A camera multirotor has a hub of two thin plates. On its left and right edges a flight pack is strapped to brackets, and the plates need support there.

- The plates' inner faces are 26 mm apart.
- Two M3 through screws pass both plates and the brackets, 140 mm from the hub's centre and 14.5 mm to either side of the radial line.
- The plates are about 42 mm wide there and end at 148 mm from the centre.
- Each screw is tightened to about 800 N. The plates must stay flat and parallel.
- The pack weighs 1.2 kg, its centre is about 50 mm outboard of the screws, and landings reach 3 g.
- Every gram counts.
- Dry outdoor use; 120 a year.

The part is a strut that stops two screws from pulling thin plates together, so it fills the 26 mm gap exactly and spans both screws in one piece. Acetal is light, and a 10 mm sheet gives the thickness, so only the outline and holes are cut. I make it 38 mm wide, just inside the plates' edges, with 1 mm corners.

The screw holes are 3.4 mm, drilled through the full height on a 29 mm pitch. The middle does little work, so a 20.1 mm hole takes out about a third of the face. It leaves 2.7 mm beside each screw hole and 2.9 mm above and below.

At the hole's widest point 161 mm² remains. Two screws at 800 N press it with 10 MPa, well under acetal's yield. The pack's 35 N in a hard landing, 50 mm out, could add 6 MPa at one edge, which is still safe.

CAD program (build123d, mm):

```python
"""Lobe block, drawn lying down: y is its height between the plates, and z points away from the hub's centre.

The origin is the middle of the face nearest the hub, 135 mm from the hub's centre.
"""

from build123d import *

M3_CLEAR = 3.4
TUBE_PLAY = 0.1  # added to the middle hole's diameter; no tube passes through this block
HUB_GAP = 26
CLAMP_W = 38
CLAMP_T = 10
CLAMP_PITCH = 29
BOOM_D = 20
UP = (0, 0, 1)
RIGHT = (1, 0, 0)
BACK = (0, 1, 0)


def at(x=0, y=0, z=0, up=UP, along=None):
    return Plane((x, y, z), x_dir=along or (BACK if up[0] else RIGHT), z_dir=up).location


tube = BOOM_D
slit = 0

with BuildPart() as clamp:
    with BuildSketch():
        RectangleRounded(CLAMP_W, HUB_GAP, 1)
        Circle((tube + TUBE_PLAY) / 2, mode=Mode.SUBTRACT)
        if slit:
            Rectangle(CLAMP_W, slit, align=(Align.MIN, Align.CENTER), mode=Mode.SUBTRACT)
    extrude(amount=CLAMP_T)
    with Locations(*[at(s * CLAMP_PITCH / 2, HUB_GAP / 2, CLAMP_T / 2, BACK) for s in (-1, 1)]):
        Hole(M3_CLEAR / 2)

result = clamp.part
```
